- One of four uprights in the electronics tower of a mobile robot.
- It stands between a foot plate (height 0) and a top plate whose underside is at 685 mm.
- Each plate has one screw on the post's axis: M8 × 25 through 8 mm below, M8 × 20 through 4 mm above.
- An equipment panel, two sensor brackets and a removable rear cover bear on the posts' side faces, 15 mm from the axis. They are fixed with M5 screws at various heights, and the sensor brackets' height must be adjustable.
- Load: someone leaning on the tower's top with 300 N, shared by four posts.
- Dry, inside covers. Yearly need: 600.

Adjustable fixings on several faces point to slotted extrusion: nuts slide to any height, and no cross holes are needed. A 30 × 30 mm profile in 6063-T6 puts its faces exactly 15 mm from the axis. Its four grooves have 8.2 mm mouths for M5 slot nuts.

The post is sawn to 685 mm. The profile's 6.8 mm bore is already the tapping size for M8, so both ends are simply tapped, 22 mm deep. The screws enter 17 mm below and 16 mm above, so neither bottoms.

Even as a free cantilever, which the top plate prevents, a post sees 75 N × 685 mm = 51 N m. The section's modulus is about 2,500 mm³, so the stress is about 20 MPa. All four posts are identical.

CAD program (FreeCAD, mm):

```python
"""Tower post."""

import FreeCAD as App
import Part
from FreeCAD import Vector

NECK_Z = 898
FRAME_TOP = 197
PLATE_T = 8
NOSE_PLATE_TOP = FRAME_TOP + PLATE_T
PROFILE, GROOVE_W, GROOVE_LIP, GROOVE_DEEP, GROOVE_ROOM, PROFILE_BORE = 30, 8.2, 2.2, 9, 16.4, 6.8  # 30 x 30, slot 8
FOOT_TOP = NOSE_PLATE_TOP + PLATE_T
POST_L = NECK_Z - FOOT_TOP
POST_THREAD = 22


def profile_outline():
    half, lip, floor = PROFILE / 2, PROFILE / 2 - GROOVE_LIP, PROFILE / 2 - GROOVE_DEEP
    groove = [(half, half - 1.5), (half, GROOVE_W / 2), (lip, GROOVE_W / 2), (lip, GROOVE_ROOM / 2), (floor + 4.5, GROOVE_ROOM / 2), (floor, GROOVE_ROOM / 2 - 4.5)]
    face = [(x, -y) for x, y in groove] + groove[::-1]
    return [Vector(c * x - s * y, s * x + c * y, 0) for c, s in ((1, 0), (0, 1), (-1, 0), (0, -1)) for x, y in face]


outline = profile_outline()
post = Part.Face(Part.makePolygon(outline + outline[:1])).extrude(Vector(0, 0, POST_L))
post = post.cut(Part.makeCylinder(PROFILE_BORE / 2, POST_L))
for z in (0, POST_L - POST_THREAD):
    post = post.cut(Part.makeCylinder(4, POST_THREAD, Vector(0, 0, z)))  # M8

result = post
Part.show(result)
```
